A survey boat runs on two removable 4 kg battery packs. Each is a metal sleeve closed at the top by this piece, which also carries the pack's handle and power socket. That makes 600 a year.

Positions from the centre, along the pack's length and across it:

1. Sleeve: 190 × 76 mm, corners R4.5. M3 threads at ±90.5, ±33.5 mm.
2. Power socket: 25 mm body at (-72, 0), with a 31 mm flange on top and a nut below.
3. Handle: two M4 threads at (±45, 0), screwed from below.
4. A stick-on membrane vent, 12 mm across, at (72, 0) needs an air passage.
5. Lifting with a jerk pulls the handle with 120 N.
6. The joint to the sleeve and the handle's feet are bedded in sealant; the pack must keep out water to IP67.

The jerk on the handle sets the thickness. Each handle screw pulls with 60 N, 45.5 mm from the end screws, so the plate bends with 2,730 N mm. At 3 mm thick, and less the 4.5 mm screw hole, that is 2,730 / 107 = 25.5 MPa. Aluminium 5052-H32 takes it easily. At the large socket hole the width drops to 51 mm, but the bending is smaller too: 15 MPa.

Stiffness matters more to the seal. On the four corner screws alone, the jerk would bow the plate up by 0.9 mm and open its long edges. So the sealant must be one that bonds, such as an adhesive polyurethane. Along the sleeve's two long walls, 2.2 mm thick and 173 mm between the screw lobes, 120 N is 0.16 MPa on average; such a sealant holds over 1 MPa.

A flat plate to the sleeve's outline gives an even bed for the sealant. It is laser cut and tumbled, and the four corner holes are drilled and countersunk for M3. Anodising protects it from salt.

The socket's hole is 25.2 mm. The vent sits over a 4 mm hole, which leaves a 4 mm wide ring for its adhesive.

CAD program (CadQuery, mm):

```python
"""Pack cover."""

import cadquery as cq

SIDES = (-1, 1)  # both ways from the centre
CLEAR = {2: 2.4, 3: 3.4, 4: 4.5, 5: 5.5}  # ISO 273 medium
SINK = 2.24  # ISO 10642 head, times the thread
PACK = (190, 76, 150)
PACK_CORNER = 4.5
PACK_PLATE = 3
PACK_BOLTS = [(x * (PACK[0] / 2 - PACK_CORNER), y * (PACK[1] / 2 - PACK_CORNER)) for x in SIDES for y in SIDES]
PACK_SOCKET_X = -72
PACK_SOCKET_D = 25
PACK_HANDLE = 90
PACK_VENT_X = 72


def make_pack_base():
    return (
        cq.Workplane("XY")
        .box(PACK[0], PACK[1], PACK_PLATE, centered=(True, True, False))
        .edges("|Z")
        .fillet(PACK_CORNER)
        .faces(">Z")
        .workplane(origin=(0, 0, PACK_PLATE))
        .pushPoints(PACK_BOLTS)
        .cskHole(CLEAR[3], SINK * 3 + 0.1, 90)
    )


PACK_COVER_HOLES = [((PACK_SOCKET_X, 0), PACK_SOCKET_D + 0.2), ((PACK_VENT_X, 0), 4)] + [((end * PACK_HANDLE / 2, 0), CLEAR[4]) for end in SIDES]

plate = make_pack_base()
for spot, d in PACK_COVER_HOLES:
    plate = plate.pushPoints([spot]).hole(d)

result = plate
```
